A robot's shoulder drive has to stand out from the trunk's side plate, and this piece carries it there. Measured inward from the drive's output face, the drive has a 44 mm nose, a mounting face at 9.5 mm with six M3 screw holes on a 52 mm circle, the first at 0 degrees (straight ahead), whose threads run from 15 to 23 mm, and a 58 mm body behind. The side plate's outer face is at 36 mm; it has a 59 mm hole and four screw holes on a 65 mm circle, at 30, 150, 210 and 330 degrees.

The arm's bracket turns at 0 mm. The body shell has a 72 mm hole round the piece, which stays in view. The drive peaks at 22 N m, and an outstretched arm with 1 kg adds 10 N m of bending at the plate. We need 400 a year.

Everything here is round and on one axis, so I turn it from 6061 tube; pilot bore and end face then run true to each other. The outside is 71 mm, half a millimetre inside the shell's hole all round.

The front ring runs from 2 to 9.5 mm, clear of the turning bracket. The M3 heads are sunk in it and keep 4.3 mm of metal under them. Behind it a 59 mm bore takes the drive and leaves a 6 mm wall, enough for four M3 threads, 8 mm deep, in the end face. At 22 N m each of these screws sees 22 / (4 × 0.0325) = 170 N across it, and 10 N m of bending adds 10 / (2 × 0.0325) = 154 N of pull.

Between the threads that wall is thicker than it needs to be, so 26 holes of 4.2 mm, drilled from the same end, take weight out.

The model, in CadQuery:

```python
"""Shoulder socket."""

import math
import cadquery as cq

SHOULDER_X = 175
SHOULDER_REACH = 39
PITCHES = {2: 0.4, 2.5: 0.45, 3: 0.5, 4: 0.7, 5: 0.8, 6: 1}
CLEAR = {2: 2.2, 2.5: 2.7, 3: 3.4, 4: 4.5, 5: 5.5, 6: 6.6}
SINK = {2: 4.3, 2.5: 5, 3: 6, 4: 7.5, 5: 9.5, 6: 11}
RING_START = 2

SMALL = dict(nose=44, seat=9.5, d=58, circle=52, m=3, count=6, first=0)
SOCKET, SOCKET_CIRCLE = 71, 65
FRAME_OUT = 100


def polar(d, angles):
    return [(d / 2 * math.cos(math.radians(a)), d / 2 * math.sin(math.radians(a))) for a in angles]


MOUNT_SEAT = RING_START + SMALL["m"] + 0.2  # where the heads of the drive's screws bear: they end 0.2 mm below the ring's face

SOCKET_END = SHOULDER_X - SHOULDER_REACH - FRAME_OUT
SOCKET_TURNS = (30, 150, 210, 330)
SOCKET_SPOTS = polar(SOCKET_CIRCLE, SOCKET_TURNS)

nose, outside, inside = SMALL["nose"] / 2, SOCKET / 2, (SMALL["d"] + 1) / 2
SOCKET_PROFILE = [
    (nose, RING_START),
    (outside - 2, RING_START),
    (outside, RING_START + 2),
    (outside, SOCKET_END - 0.4),
    (outside - 0.4, SOCKET_END),
    (inside + 0.4, SOCKET_END),
    (inside, SOCKET_END - 0.4),
    (inside, SMALL["seat"]),
    (nose + 0.4, SMALL["seat"]),
    (nose, SMALL["seat"] - 0.4),
]

bottom = cq.Workplane("XY", origin=(0, 0, RING_START)).workplane(invert=True)
top = cq.Workplane("XY", origin=(0, 0, SOCKET_END))

socket = cq.Workplane("XZ").polyline(SOCKET_PROFILE).close().revolve(360, (0, 0), (0, 1))

# Counterbored clearance holes
socket = (
    socket.copyWorkplane(bottom)
    .polarArray(SMALL["circle"] / 2, SMALL["first"], 360, SMALL["count"])
    .cboreHole(CLEAR[SMALL["m"]], SINK[SMALL["m"]], MOUNT_SEAT - RING_START, SMALL["seat"] - RING_START)
)

# Blind threads, drilled 2.5 pitches deeper
socket = (
    socket.copyWorkplane(top)
    .pushPoints(SOCKET_SPOTS)
    .cboreHole(3 - PITCHES[3], 3, 8, 8 + 2.5 * PITCHES[3])
)

# lightening holes
socket = (
    socket.copyWorkplane(top)
    .pushPoints(polar(SOCKET_CIRCLE, [a for a in range(6, 360, 12) if a not in SOCKET_TURNS]))
    .hole(4.2, SOCKET_END - (SMALL["seat"] + 5))
)

result = socket
```
